Where the encoder lead leaves a servo motor, its 6 mm round jacket passes an 8 mm hole in a plastic wall 1.5 mm thick. This part closes the hole to IP65 and passes a 50 N pull on the lead into the wall, so that none of it reaches the wires' connector. It is fitted from the inside together with the lead, before the lid that holds the wall is screwed on, and must then stay put by itself. For 100,000 motors a year, one each.

A loose grommet would seal the hole but let the lead slide through it. I mould TPU straight onto the jacket, so that it seals and grips over its whole 7.5 mm length.

The neck is 8.3 mm in an 8 mm hole, a squeeze of 0.15 mm a side. Inside the wall a collar, 9.6 mm across and 2.5 deep, takes the pull. It overlaps the hole on π × (4.8² − 4²) = 22 mm², so 50 N presses with 2.3 MPa.

Outside, a small lip of 9 mm diameter snaps over the wall's edge and keeps the grommet in place before the lid goes on. In front of it the body tapers, which leads it through the hole from inside. A 2 mm tail behind the collar adds length to the grip on the jacket.

The part in FreeCAD (millimetres):

```python
"""Signal grommet. Moulded onto the lead's jacket. z = 0 is the cap's outer face; the collar takes a pull into the wall, and a lip snaps out over it."""

import FreeCAD as App
import Part
from FreeCAD import Vector

GRIP = 0.15
CAP_WALL = 1.5
OUTLET_D = 8
SIGNAL_D = 6
SIGNAL_COLLAR = 2.5
SIGNAL_TAIL = 2


def lathe_profile(*points):
    """A closed outline of (radius, z) points, to revolve about the z axis, the lead's own."""
    corners = [Vector(r, 0, z) for r, z in points]
    return Part.Face(Part.makePolygon(corners + corners[:1]))


r, bore, inside = OUTLET_D / 2 + GRIP, SIGNAL_D / 2, -CAP_WALL
collar, tail = inside - SIGNAL_COLLAR, inside - SIGNAL_COLLAR - SIGNAL_TAIL
grommet = lathe_profile((bore, tail), (bore + 0.8, tail), (r, collar), (r + 0.65, collar), (r + 0.65, inside), (r, inside), (r, 0.05), (r + 0.35, 0.05), (r + 0.35, 0.5), (r - 0.3, 1.5), (bore, 1.5)).revolve(Vector(0, 0, 0), Vector(0, 0, 1), 360)

result = grommet
Part.show(result)
```
